- Shows the wire colour order on a network jack, on the sides of its metal rear shell, and gives a removable metal cover something to snap into.
- Datum: centre plane, port face and lower edge of the shell, mm.
- Shell: 15.8 wide, 6 high, sides running back to a rear wall at 31.2. Its lower edges are bent to an outside radius of 0.5, and its rear corners are open below a height of 0.8. A tab 11.8 wide leaves the rear wall above a height of 5.3.
- Each side of the shell has an oblong window, 3.45 x 1.75, centred 22 behind the face at height 3.6.
- Cover: each side carries an inward emboss with 45 degree flanks and a 2.4 x 0.7 crest. The crest is 7.5 from the centre plane, centred 22 behind the face at height 3.85. Its sides are springy, and it should be drawn downward onto its rests.
- Clearance between shell and cover: 0.5 a side.
- Handled by fitters, dry indoor use; 500,000 a year.

With 0.5 a side to spare, a 0.1 mm adhesive PET film fits easily and takes print. It is cut on a steel-rule die as one strip and wrapped round both rear corners, so the sides and back need only one piece. It is 4.9 high, from 0.9 to 5.8, and its front corners are rounded by 0.5 against peeling. Its lower edge lies just above the open rear corners, which end at 0.8. A film that started at 0.1 would hang free by 0.4 over the shell's lower bends, and by 0.7 at those corners, where it could catch and peel. A notch at the rear clears the tab.

The film also makes the snap seats. Once it is stuck on, a warm punch sinks it 0.5 into each window, with the same 45 degree flanks as the cover's emboss. The floor of the seat then lies 7.5 from the centre plane, level with the crest.

The seats sit at 3.6, the embosses at 3.85. That 0.25 keeps each emboss bearing on a sloping flank, so the spring of the cover's sides pulls it down. How long the thin film lasts under repeated snapping is to be tested.

The model, in CadQuery:

```python
"""Label."""

import cadquery as cq

SHEET, BEND_R, RELIEF, CORNER_R = 0.25, 0.25, 0.4, 0.5
FACE_H = 16
BASE_W = 15.8
BASE_H = 6
BASE_END = -31.2
TAB_W = 11.8
LABEL_T, LABEL_R, LABEL_FRONT, LABEL_Z = 0.1, 0.5, -10.1, (0.9, 5.8)  # starts above the shell's bends and open rear corners
COVER_H = 16.8
GRIP_AT = (-11.8, 4.4)
GRIP_TOP = (2.4, 0.7)
GRIP_PRELOAD = 0.25
COVER_SEAT = (-10.2, FACE_H + SHEET - COVER_H)
SEAT_AT, SEAT_H = (COVER_SEAT[0] + GRIP_AT[0], COVER_SEAT[1] + GRIP_AT[1] - GRIP_PRELOAD), 0.5
BOTH = (-1, 1)


def block(width, back, r):
    """A block from back to the label's front, with its rear corners rounded."""
    return (
        cq.Workplane("XY", origin=(0, back, LABEL_Z[0]))
        .box(width, LABEL_FRONT - back, LABEL_Z[1] - LABEL_Z[0], centered=(True, False, False))
        .edges("|Z and <Y")
        .fillet(r)
    )


def emboss(body, face, length, width, height, t=SHEET):
    """Raises a flat top with 45 degree walls out of the sheet's face."""

    def raised(offset):
        return (
            cq.Workplane(face)
            .workplane(offset=offset)
            .slot2D(length + 2 * height, width + 2 * height)
            .extrude(height, taper=45)
        )

    return body.union(raised(0)).cut(raised(-t))


TAB_ROOT_Z = BASE_H - SHEET - BEND_R - 0.2
sunk = True

label = block(BASE_W + 2 * LABEL_T, BASE_END - LABEL_T, LABEL_R + LABEL_T).cut(
    block(BASE_W, BASE_END, LABEL_R)
)
label = label.edges("|X and >Y").fillet(CORNER_R)
label = label.cut(
    cq.Workplane("XZ", origin=(0, BASE_END, 0))
    .center(0, (TAB_ROOT_Z + BASE_H) / 2)
    .rect(TAB_W + RELIEF, BASE_H - TAB_ROOT_Z)
    .extrude(LABEL_T)
)
# seats for the cover's grips: once it is stuck on, a warm punch sinks the film into the base shield's windows
for s in BOTH if sunk else ():
    seat = cq.Plane(origin=(s * BASE_W / 2, *SEAT_AT), xDir=(0, 1, 0), normal=(-s, 0, 0))
    label = emboss(label, seat, *GRIP_TOP, SEAT_H, LABEL_T)

result = label
```
